A driverless tractor has a bare drive shaft running lengthwise under its engine, at up to about 3,300 rpm. It needs a cover that keeps out crop, wire and hands.

- Shaft: 50 mm diameter, with 56 mm couplings at both ends.
- Front support, measured rearward from the front axle: a round spigot of 65.7 mm, ending at 268 mm, with a shoulder at 253 mm. It belongs to the swinging axle and turns 8 degrees each way about the shaft's line.
- Rear support: a bore of 70.2 mm in the gearbox, from 1,475 to 1,530 mm. An M8 set bolt reaches it from below.
- The engine's sump is 60 mm above the shaft's line, and its flywheel housing only 44.5 mm.
- Load: 1 kN in mid-span, from a stone or a boot, without touching the shaft.
- Mud, water and stubble; 150 a year.

Both supports are round and in line, so a plain tube does the whole job. I take S355 tube of 70 mm with a 2 mm wall, sawn to 1,276 mm and painted. Such tube may be about 0.3 mm over or under size, and paint adds to that, but the gearbox bore leaves only 0.2 mm. So the rear 60 mm is turned down to 70.0 mm outside if it is bigger, and the front 20 mm bored out to 66.0 mm if it is smaller; an error the other way only adds up to 0.3 mm of play, which does no harm. Both fits are kept free of paint and greased against rust.

Its 66 mm bore slips over the front spigot with 0.3 mm of play and 14.5 mm of overlap. The axle can turn inside it while the tube stands still. The rear end goes 54.5 mm into the gearbox, where the set bolt holds it, so it needs no flange or bracket.

Inside, 5 mm stays free round the couplings and 8 mm round the shaft. With 1 kN in the middle the bending moment is 319 N m, which on a section modulus of 7.06 cm³ gives 45 MPa. The tube sags about 0.8 mm, so it can't reach the shaft. Its top stays 25 mm below the sump and 9.5 mm below the flywheel housing.

The part in FreeCAD (millimetres):

```python
"""Propeller guard. Z is the shaft's line and runs rearward from the front axle."""

import FreeCAD as App
import Part
from FreeCAD import Vector

PIVOT_Y = (-143, 213)
PIVOT_T = 40
OUTPUT_END = 1470
GUARD_D = 70

span = (PIVOT_Y[1] + PIVOT_T + 0.5, OUTPUT_END + 59.5)

start = Vector(0, 0, span[0])
length = span[1] - span[0]
outside = Part.makeCylinder(GUARD_D / 2, length, start)
bore = Part.makeCylinder((GUARD_D - 4) / 2, length, start)

result = outside.cut(bore)
Part.show(result)
```
